Each of a drone's two motors is bolted to a mount that slides into the front of a tubular nacelle. Twelve mounts a year. Datum: centre of the motor's mounting face, x aft.

- Motor: four M3 threads on a 19 mm circle at 45°, 4 mm deep, with windings right behind them. The shaft's end screw, 5.4 mm across, turns at the centre.
- Nacelle: bore 29 mm with flats 28 mm apart at top and bottom, 19 mm deep. Outside it is 32 mm wide.
- Each side wall has an open slot from the front, 18.4 high and 19.2 deep, with 45° corners.
- M3 screws enter at top and bottom, 12 behind the face, with their heads 16.4 from the axis.
- Thrust 11 N; torque up to 0.18 N m.
- The motor gets warm. It must be possible to change it in the field.

Torque should not rest on the two nacelle screws, so side tabs fill the nacelle's slots and key the mount. Their edges bear about 12 mm from the axis, so each takes 0.18 / 0.024 = 7.5 N.

The plate is 4.4 mm thick for the motor's screws. M3 x 8 screws then enter the motor by 3.6 mm; a plate under 4 mm would let them stick out toward the windings. A 10 mm hole clears the shaft's end screw.

Two lugs behind the plate hold heat-set inserts for the nacelle's screws. They are 8 mm wide, and cut away beside the motor screws so that the heads and a key fit.

It is printed in PETG, which stands more warmth than PLA, lying on the motor's face so that this comes out flat. The outline is 0.1 to 0.2 mm smaller than the bore.

CAD program (build123d, mm):

```python
"""Motor mount. Origin on the motor's face. Side tabs key it in the nacelle; two lugs take its screws."""

from build123d import *

BOND = 0.2
FAR = 400  # reach of a cut that goes right through
M3_CLEAR = 3.4
M3_POCKET = 6.6
INSERT_D = 4
INSERT_HOLE = 6.6
INSERT_BOSS = 8
MOTOR_FACE_X = 243
MOTOR_CIRCLE = 19
NACELLE_ROWS = [(MOTOR_FACE_X, 16, 16), (262, 16, 15.8), (280, 15.5, 14.5), (292, 11.5, 13), (304, 5, 11)]  # x, half width, half height
NACELLE_BORE = 14.5
NACELLE_FLAT = 14
MOUNT_T, TAB_END_X, TAB_H, TAB_INNER, MOUNT_SCREW_X = 4.4, 262, 18, 11.4, 255
TAB_CORNER = 4  # the tabs' slots print without support
SHAFT_ROOM = 10
X = Vector(1, 0, 0)
Z = Vector(0, 0, 1)
CUT, KEEP = Mode.SUBTRACT, Mode.INTERSECT
ON_BASE = (Align.CENTER, Align.CENTER, Align.MIN)


def peg(start, way, d, length, mode=Mode.ADD):
    """Feature: a cylinder from a point along a direction."""
    with Locations(Plane(origin=start, z_dir=way)):
        Cylinder(d / 2, length, align=ON_BASE, mode=mode)


def bore(start, way, d, length):
    peg(start, way, d, length, CUT)


MOTOR_POINTS = [(X * MOTOR_CIRCLE / 2).rotate(Axis.Z, angle) for angle in range(45, 360, 90)]


def tab_outline(grow):
    """The motor mount's tabs as seen from the side, or their slots."""
    with BuildSketch(Plane.XZ) as outline:
        Rectangle(2 * (TAB_END_X - MOTOR_FACE_X + grow), TAB_H + 2 * grow)
        chamfer(outline.vertices(), TAB_CORNER)
    return outline.sketch


LUG_TOP = NACELLE_FLAT - BOND / 2

length, screw_x = TAB_END_X - MOTOR_FACE_X, MOUNT_SCREW_X - MOTOR_FACE_X
with BuildPart() as mount:
    with BuildSketch(Plane.YZ):
        Circle(NACELLE_ROWS[0][1])
        Rectangle(2 * TAB_INNER, FAR, mode=CUT)
    extrude(amount=length)
    extrude(tab_outline(0), FAR, both=True, mode=KEEP)
    with BuildSketch(Plane.YZ):
        Circle(NACELLE_BORE - BOND)
        Rectangle(FAR, 2 * LUG_TOP, mode=KEEP)
    extrude(amount=MOUNT_T)
    with BuildSketch(Plane.YZ):
        Circle(NACELLE_BORE - BOND)
        Rectangle(INSERT_BOSS, 2 * LUG_TOP, mode=KEEP)
        Rectangle(FAR, 2 * (LUG_TOP - INSERT_HOLE), mode=CUT)
    extrude(amount=screw_x + INSERT_BOSS / 2)
    with BuildSketch(Plane.YZ):
        Circle(SHAFT_ROOM / 2)
        with Locations(*MOTOR_POINTS):
            Circle(M3_CLEAR / 2)
    extrude(amount=MOUNT_T, mode=CUT)
    for point in MOTOR_POINTS:  # room beside the lugs for the screws' heads
        bore((MOUNT_T, point.X, point.Y), X, M3_POCKET - 0.4, length)
    bore((screw_x, 0, -FAR / 2), Z, INSERT_D, FAR)

result = mount.part
```
